- Innermost rib of a removable wing panel on an unmanned aircraft; the same rib serves all four panels, 80 a year.
- It holds the 1.2 mm ASA skins to shape and carries the electrical plug that mates as the panel slides home.
- Datum: leading edge x = 0, panel underside z = 0.
- Outer section, chord 260: top through (0, 17), (2, 23), (17, 35), (65, 44), (175, 28), (260, 1.6); bottom through (0, 17), (3, 10), (17, 2.5), (40, 0) and flat from there.
- Main spar: 28 mm square tube, centre (70, 19.3). Rear spar: 10 mm tube, centre (186, 12.5). Both pass through.
- Plug: body 50 × 18 with 3 mm corners, centre (128, 16); its 54 × 22 flange bears on the fuselage side.
- The skins are fixed to the aluminium spars some 200 mm further out and shrink or grow past them here, between −20 °C and hot sun.

Skins and spars don't move together here. Over 200 mm and 40 K, ASA shifts about 0.6 mm more than aluminium, so this rib must belong to the skins and slide on the spars. Both spar holes therefore get 0.1 mm of clearance a side and no glue.

The shape is flat and the loads are light, so I laser-cut it from 4 mm birch plywood. That gives the skins a 4 mm bonding edge for very little weight. The outline lies 1.3 mm inside the section: the skin plus a glue line. It stops at x = 238, before the tail gets too thin to be worth filling.

The plug's opening is 50.2 × 18.2, with about 5.6 mm of wood below it. The flange covers the edge and takes the push of mating. I leave the wood between the spars solid apart from that opening, and lighten only the nose with a 30 × 20 slot.

CAD program (FreeCAD, mm):

```python
"""Root rib, drawn flat: x is the brief's x, y is the brief's z, and the thickness runs along z."""

import math
import FreeCAD as App
import Part
from FreeCAD import Vector

BOND = 0.1
CHORD, NOSE_Z, SKIN, TAIL = 260, 17, 1.2, 1.6
UPPER = [(0, NOSE_Z), (2, 23), (17, 35), (65, 44), (175, 28), (CHORD, TAIL)]
LOWER = [(CHORD, 0), (40, 0), (17, 2.5), (3, 10), (0, NOSE_Z)]
RIB = 4
RIB_END = 238
HARDPOINT = 4
SPAR = 28
HARDPOINT_Z = SKIN + BOND
SPAR_X, SPAR_Z = 70, HARDPOINT_Z + HARDPOINT + SPAR / 2
REAR_SPAR = 10
REAR_SPAR_X = 186
REAR_SPAR_Z = 12.5
ROOT_PLUG_AT = (128, 16)
ROOT_PLUG = (50, 18, 10)


def sin(degrees):
    return math.sin(math.radians(degrees))


def cos(degrees):
    return math.cos(math.radians(degrees))


def spread(a, b, n):
    return [a + (b - a) * k / (n - 1) for k in range(n)]


def flat(wire, thick):
    return Part.Face(wire).extrude(Vector(0, 0, thick))


def arc_chain(points, heading, inset=0):
    """Tangent arcs through points from a heading, moved to their right by inset."""
    edges, way = [], heading
    for a, b in zip(points, points[1:]):
        after = 2 * math.degrees(math.atan2(b[1] - a[1], b[0] - a[0])) - way
        start = Vector(a[0] + inset * sin(way), a[1] - inset * cos(way), 0)
        end = Vector(b[0] + inset * sin(after), b[1] - inset * cos(after), 0)
        if abs(after - way) < 1e-6:
            edges.append(Part.LineSegment(start, end).toShape())
        else:
            chord = end - start
            bulge = math.tan(math.radians(after - way) / 4) / 2
            middle = (start + end) * 0.5 + Vector(chord.y, -chord.x, 0) * bulge
            edges.append(Part.Arc(start, middle, end).toShape())
        way = after
    return edges


def rib_outline(end, inset=SKIN + BOND):
    """The section inside the skins, from the nose to end."""
    def cut(edge):
        first, last = edge.ParameterRange
        points = [edge.valueAt(t) for t in spread(first, last, 400)]
        return points, min(range(400), key=lambda k: abs(points[k].x - end))

    upper = arc_chain(UPPER, 90, inset)
    lower = arc_chain(LOWER, 180, inset)
    top, n = cut(upper[-1])
    bottom, m = cut(lower[0])
    nose = Part.Arc(lower[-1].Vertexes[0].Point, Vector(inset, NOSE_Z, 0), upper[0].Vertexes[-1].Point)
    return Part.Wire([
        *upper[1:-1],
        Part.Arc(top[0], top[n // 2], top[n]).toShape(),
        Part.LineSegment(top[n], bottom[m]).toShape(),
        Part.LineSegment(bottom[m], bottom[-1]).toShape(),
        *lower[1:-1],
        nose.toShape(),
    ])


def block(x, y, length, width):
    """A rectangular cutter centred on x, y."""
    return Part.makeBox(length, width, RIB + 2, Vector(x - length / 2, y - width / 2, -1))


def slot(x, y, length, width):
    """A slot cutter centred on x, y, with its overall length along x."""
    r = width / 2
    left, right = x - length / 2 + r, x + length / 2 - r
    wire = Part.Wire([
        Part.LineSegment(Vector(left, y - r, -1), Vector(right, y - r, -1)).toShape(),
        Part.Arc(Vector(right, y - r, -1), Vector(right + r, y, -1), Vector(right, y + r, -1)).toShape(),
        Part.LineSegment(Vector(right, y + r, -1), Vector(left, y + r, -1)).toShape(),
        Part.Arc(Vector(left, y + r, -1), Vector(left - r, y, -1), Vector(left, y - r, -1)).toShape(),
    ])
    return flat(wire, RIB + 2)


def rib(end=RIB_END):
    """A rib on both spars."""
    plate = flat(rib_outline(end), RIB)
    plate = plate.cut(block(SPAR_X, SPAR_Z, SPAR + 2 * BOND, SPAR + 2 * BOND))
    plate = plate.cut(Part.makeCylinder(REAR_SPAR / 2 + BOND, RIB + 2, Vector(REAR_SPAR_X, REAR_SPAR_Z, -1)))
    return plate.cut(slot(32, 20, 30, 20))


plug = block(*ROOT_PLUG_AT, ROOT_PLUG[0] + 2 * BOND, ROOT_PLUG[1] + 2 * BOND)
plug = plug.makeFillet(3, [e for e in plug.Edges if e.BoundBox.ZLength > RIB])

result = rib().cut(plug)
Part.show(result)
```
